An index finger that both bends and swings sideways needs a mount, which also bears the tails of the two actuators that move it. Datum: the point where the two axes cross; x across, y to the back, z to the fingertip.

- Swing block: from y -2 to 5, reaching 2.5 mm below the axis, 10 mm wide, its two lower edges along x rounded to 2 mm. It swings ±13.5° on a 3 mm pin along y, in bushes 4.5 mm outside and 3 mm long.
- The bending finger sweeps the space in front, outside a 5.5 mm radius about x, but for a gap 3.4 mm wide in its middle. It swings fully only up to 55° of bend.
- Actuators: tail bearings 5 mm wide, centred at x ±7.5, y -7.5, z -91, each held by an M3 screw from outside. Barrels are 12.5 mm in diameter.
- Frame groove 9.8 mm wide and 0.8 mm deep, floor at y 5, open at the top, where the frame ends at z -14; M2 screws from behind at z -24 and -75.
- Each actuator pulls 85 N lasting, 141 N at peak.
- 200 a year.

Two pulls of 85 N act about 10 mm in front of the strip that lies in the groove, so bending stiffness leads the design. The strip is 9.6 x 3.2 mm. A rib 6.8 mm wide and 1.8 mm deep runs along its front, just behind the barrels, and makes it about three times as stiff. The M2 threads run through the rib as well.

The foot is 10 mm wide, so each tail bearing seats on its side face, and one M3 thread runs right through for both screws.

At the top, a fork 6.8 mm wide holds the bushes with 1.15 mm of wall round them. Its slot leaves 0.1 mm at each end of the block and 1 mm below, because the block's underside drops as it swings. The front arm is cut back to the finger's sweep and propped by a 3 mm web. Beside the web this cut thins the wall under the front bush to 0.1 mm at the bore's chamfered mouth; 0.5 mm further in it is whole. All of it is milled from 7075-T6.

CAD program (FreeCAD, mm):

```python
"""Index bracket. Its fork carries the index finger's swing pin; two actuators hang on its foot."""

import math
import FreeCAD as App
import Part
from FreeCAD import Vector

GAP = 0.1  # side play of a lug in its fork
FRAME_Y, SPINE_Y = (21.2, 25), (18.8, 22)  # frame plate; the knuckle brackets lie in its grooves
TONGUE_X = 5
POCKET_R = 1.3  # corners of the pockets
INDEX_LEVER = (8.5, 30)
KNUCKLE_Y = 17
TAIL = (-7.5, -91)  # from the knuckle
BARREL_D = 12.5
BRACKET_FOOT = TAIL[1] + 1
SPINE_HALF = 4.8
RIB_HALF, RIB_Y = 3.4, 0  # the rib along the index bracket's spine, which bears two actuators: half its width, and its face
CROSS = 2.5
CROSS_Y = (-2, 5)
SPREAD_BUSH = (4.5, 3)
ARC = "arc"
X = Vector(1, 0, 0)
Y = Vector(0, 1, 0)


def polar(radius, degrees, about=(0, 0)):
    return about[0] + radius * math.cos(math.radians(degrees)), about[1] + radius * math.sin(math.radians(degrees))


def prism(points, place, way):
    """Extrudes a closed outline. (u, v) is a corner, (u, v, r) a rounded one, and (u, v, ARC) a point that an arc runs through."""
    edges = []
    for a, b, c in zip(points, points[1:] + points[:1], points[2:] + points[:2]):
        if ARC in b:
            edges.append(Part.Arc(place(*a[:2]), place(*b[:2]), place(*c[:2])).toShape())
        elif ARC not in a:
            edges.append(Part.LineSegment(place(*a[:2]), place(*b[:2])).toShape())
    solid = Part.Face(Part.Wire(edges)).extrude(way)
    for u, v, radius in [p for p in points if len(p) == 3 and ARC not in p]:
        middle = place(u, v) + way * 0.5
        corner = [e for e in solid.Edges if e.CenterOfMass.distanceToPoint(middle) < 1e-4]
        solid = solid.makeFillet(radius, corner)
    return solid


def window(u0, u1, v0, v1, radius=0):
    return [(u, v, radius) if radius else (u, v) for u, v in ((u0, v0), (u1, v0), (u1, v1), (u0, v1))]


def tab(centre, radius, foot):
    """A round-ended lug that runs along v from its centre to foot."""
    u, v = centre
    return [(u - radius, foot), (u - radius, v), (u, v + math.copysign(radius, v - foot), ARC), (u + radius, v), (u + radius, foot)]


def along_x(points, x0, x1):
    """Extrudes an outline drawn in y and z."""
    return prism(points, lambda y, z: Vector(x0, y, z), X * (x1 - x0))


def along_y(points, y0, y1):
    """Extrudes an outline drawn in x and z."""
    return prism(points, lambda x, z: Vector(x, y0, z), Y * (y1 - y0))


def hole(d, at, way, depth):
    return Part.makeCylinder(d / 2, depth, Vector(*at), way)


def lead_in(d, at, way, size=0.3):
    """The chamfer or countersink at the mouth of a hole."""
    return Part.makeCone(d / 2 + size, d / 2, size, Vector(*at), way)


def reamed(shape, d, at, way, depth, mouth=0.3):
    return shape.cut(hole(d, at, way, depth)).cut(lead_in(d, at, way, mouth))


BRACKET_SCREWS = (-24, -75)  # below the knuckle


def bracket_spine(shape, top, face):
    """The strip of a knuckle bracket that lies in the frame's groove; its threads run through to that face."""
    front, back = (y - KNUCKLE_Y for y in SPINE_Y)
    shape = shape.fuse(along_y(window(-SPINE_HALF, SPINE_HALF, BRACKET_FOOT, top), front, back)).removeSplitter()
    for z in BRACKET_SCREWS:
        shape = shape.cut(hole(2, (0, back, z), Y * -1, back - face))
    return shape


def tail_lug():
    """Reaches from the spine under the actuator's barrel."""
    y, z = TAIL
    back, beside = FRAME_Y[0] - KNUCKLE_Y - 1, y + BARREL_D / 2
    return [(back, BRACKET_FOOT), (back, z + 12), (beside, z + 7), (beside, z + 4.3, POCKET_R), (y, z + 3.5), (y - 3.5, z, ARC), polar(3.5, -62, TAIL), (SPINE_Y[0] - KNUCKLE_Y, BRACKET_FOOT)]


inner = CROSS_Y[0] - GAP, CROSS_Y[1] + GAP
front, back = inner[0] - SPREAD_BUSH[1], inner[1] + SPREAD_BUSH[1]
spine = [y - KNUCKLE_Y for y in SPINE_Y]
sweep = INDEX_LEVER[0] - 2.95  # the finger's ears pass outside this radius

bracket = along_y(tab((0, 0), 3.4, -24), front, back)
bracket = bracket.common(along_x([(front, 5), (front, -2.2), (*polar(sweep, 225), ARC), (-2, -5.2, POCKET_R), (-2, -15), (spine[0], -22), (spine[1], -22), (spine[1], -13), (back, -7), (back, 5)], -4, 4))
bracket = bracket.fuse(along_x([(front, -2), (front, -4), (-3.6, -12.1), (0, -18.6), (0, -2)], -1.5, 1.5)).removeSplitter()
bracket = bracket.cut(along_x(window(*inner, -CROSS - 1, 10, 2), -6, 6))
bracket = bracket.fuse(along_y(window(-RIB_HALF, RIB_HALF, TAIL[1] + 5, -15), RIB_Y, spine[0])).removeSplitter()
bracket = bracket_spine(bracket, -12, RIB_Y)
bracket = bracket.fuse(along_x(tail_lug(), -TONGUE_X, TONGUE_X)).removeSplitter()
bracket = bracket.cut(hole(3, (-TONGUE_X, *TAIL), X, 2 * TONGUE_X))
for y, way in ((front, Y), (back, Y * -1)):
    bracket = reamed(bracket, SPREAD_BUSH[0], (0, y, 0), way, (back - front) / 2)

result = bracket
Part.show(result)
```
